In a servo's gear train this wheel takes the motor's drive and passes it to a hardened steel pinion on the same axis. The motor's pinion has 9 teeth of module 0.3, 20°, shifted by +0.4, and stands 9.0 mm away; it turns up to 24,000 rpm and pushes with 4.7 N at stall. The steel pinion has 10 teeth of module 0.3, also shifted by +0.4, and thinned by 0.01 mm. For the first 0.95 mm from its lower end they are cut down to 3.2 mm diameter, and a shoulder follows. That joint must carry 36 mN·m both ways. The pinion's lower end runs on a fixed brass bush of 3.03 mm diameter. Measured from that end, a fixed plate lies 0.2 mm below and the next gear 1.25 mm above. A ratio above 5.5:1 is wanted, for 50,000 servos a year.

With 51 teeth the ratio is 5.67:1, and a shift of -0.4 balances the pinion's, so the 9.0 mm centres hold. The load is light: 4.7 N over a face of 0.9 mm and module 0.3 is 17 MPa before the form factor. Brass is enough, and it is turned and hobbed cheaply.

A plain round bore would grip only the tips of the cut-down teeth. I broach a toothed hole instead, 0.03 mm tight, so that the flanks carry the torque. Pressed against the shoulder, the wheel leaves 0.05 mm of the steel pinion's end standing out below, and that end takes the thrust instead of the wheel's face.

The teeth are thinned by 0.05 mm for backlash, since play at this fast stage hardly shows at the output.

CAD program (FreeCAD, mm):

```python
"""First wheel. Its lower face is at z = 0, 0.05 mm above the steel pinion's lower end."""

import FreeCAD as App
import Part
from FreeCAD import Vector
from math import acos, cos, pi, radians, sin, tan

PRESSURE_ANGLE = 20
FIRST_WHEEL = (51, 0.3, -0.4, 0.05)
FIRST_PINION = (10, 0.3, 0.4, 0.01)
FIRST_WIDTH = 0.9
FIRST_SEAT_D = 3.2  # the first pinion's teeth are topped to this size where they enter the wheel
SEAT_GRIP = 0.03  # interference of this seat


def polar(radius, angle):
    return Vector(radius * cos(angle), radius * sin(angle), 0)


def tip_diameter(gear):
    teeth, module, shift, _ = gear
    return module * (teeth + 2 + 2 * shift)


def spline(points):
    curve = Part.BSplineCurve()
    curve.interpolate(points)
    return curve.toShape()


def gear_outline(gear, thinner=0):
    """Involute teeth with round roots; one tooth points along +x."""
    teeth, module, shift, backlash = gear
    alpha = radians(PRESSURE_ANGLE)
    base = teeth * module / 2 * cos(alpha)
    tip = tip_diameter(gear) / 2
    root = tip - 2.25 * module
    foot = root + 0.25 * module

    def half_tooth(radius):
        roll = acos(min(base / radius, 1))
        return (pi / 2 + 2 * shift * tan(alpha) - (backlash + thinner) / module) / teeth + tan(alpha) - alpha - tan(roll) + roll

    flank = [(r, half_tooth(r)) for r in (foot + (tip - foot) * k / 5 for k in range(6))]
    pitch = 2 * pi / teeth
    edges = []
    for middle in (k * pitch for k in range(teeth)):
        rise = [polar(r, middle - a) for r, a in flank]
        fall = [polar(r, middle + a) for r, a in reversed(flank)]
        edges += [
            spline(rise),
            Part.Arc(rise[-1], polar(tip, middle), fall[0]).toShape(),
            spline(fall),
            Part.Arc(fall[-1], polar(root, middle + pitch / 2), polar(foot, middle + pitch - flank[0][1])).toShape(),
        ]
    return Part.Face(Part.Wire(edges))


def pinion_seat(pinion, seat_d, width):
    """The toothed hole that a pinion's topped teeth are pressed into."""
    teeth = gear_outline(pinion, SEAT_GRIP).extrude(Vector(0, 0, width))
    topping = Part.makeCylinder((seat_d - SEAT_GRIP) / 2, width)
    # half a pitch round, so that the cylinder's seam falls between two teeth
    topping.rotate(Vector(0, 0, 0), Vector(0, 0, 1), 180 / pinion[0])
    return teeth.common(topping)


teeth = gear_outline(FIRST_WHEEL).extrude(Vector(0, 0, FIRST_WIDTH))
seat = pinion_seat(FIRST_PINION, FIRST_SEAT_D, FIRST_WIDTH)

result = teeth.cut(seat)
Part.show(result)
```
